- Covers the screws round a robot arm's port and keeps water out of the gap next to it.
- Datum: z = 0 is the port's mouth. The seat is a neck Ø114 from z = -12 to z = 0, with a shoulder Ø118 behind it and twelve flush screw heads in it.
- A flat face stands at z = +1, from Ø112 to at least Ø118. At most ports it turns, at up to 150° a second and 175° each way.
- It must come off by hand for service, and go back on over parts up to Ø122.
- Outside it may reach Ø124.
- Humid greenhouse, 0 to 45 °C, drip and spray.
- 250 a year.

It has to stretch, grip and seal, which makes it a rubber ring. EPDM stands up to water and weather. At 250 a year a simple two-part press mould pays, so every recess in the end face opens along the axis.

The bore is Ø111.5, 2.2 % under the neck, so the band holds itself without glue. Passing over Ø122 stretches it by 9 %, which a hand can manage. It fills the 12 mm neck up to the shoulder.

The seal is a thin lip on the end face. It tapers from 0.9 mm at its root to 0.3 at its tip, and reaches z = +1.45 as moulded. Stretched by 2.2 % on the neck, the band shortens by half as much, 1.1 %, which is 0.15 mm over its 13.45. With its back on the shoulder, the lip then reaches z = +1.3, and the face at z = +1 bends it by 0.3 mm. A tip moulded to z = +1.3 would be bent by only 0.15. That is too little: a moulded length like this can vary by 0.2 either way, so some lips would not touch the face. With the higher tip, a band moulded 0.2 short still has its lip bent by 0.1. A lip that slim rubs lightly on silicone grease, which EPDM tolerates. Outside the lip a rim stands up to z = +0.7 as moulded. It shields the lip from direct spray and, once fitted, stays 0.4 clear of the turning face.

CAD program (CadQuery, mm):

```python
"""Large band."""

import cadquery as cq

JOINT_GAP = 1  # between a housing and the port that its output drives
BAND_STRETCH = 0.022


def make_band(branch_d, neck, band):
    """Its greased lip presses on the face across the joint's gap, and seals it."""
    neck_d = branch_d - 2 * band
    band_bore = round((1 - BAND_STRETCH) * neck_d, 1)
    outer_d = branch_d + 0.6
    top, root, tip = JOINT_GAP - 0.3, JOINT_GAP - 1, JOINT_GAP + 0.45  # as moulded; stretched on its neck, the band shortens by 0.15
    points = [  # corners (diameter, z)
        (band_bore, -neck),
        (outer_d - 2 * 0.4, -neck),
        (outer_d, -neck + 0.4),
        (outer_d, top - 0.2),
        (outer_d - 2 * 0.2, top),
        (neck_d + 2.6, top),
        (neck_d + 1.8, root),
        (neck_d + 1.3, tip),
        (neck_d + 0.7, tip),
        (neck_d, root),
        (band_bore, root),
    ]
    return (
        cq.Workplane("XZ")
        .polyline([(d / 2, z) for d, z in points])
        .close()
        .revolve(360, (0, 0, 0), (0, 1, 0))
    )


result = make_band(branch_d=118, neck=12, band=2)
```
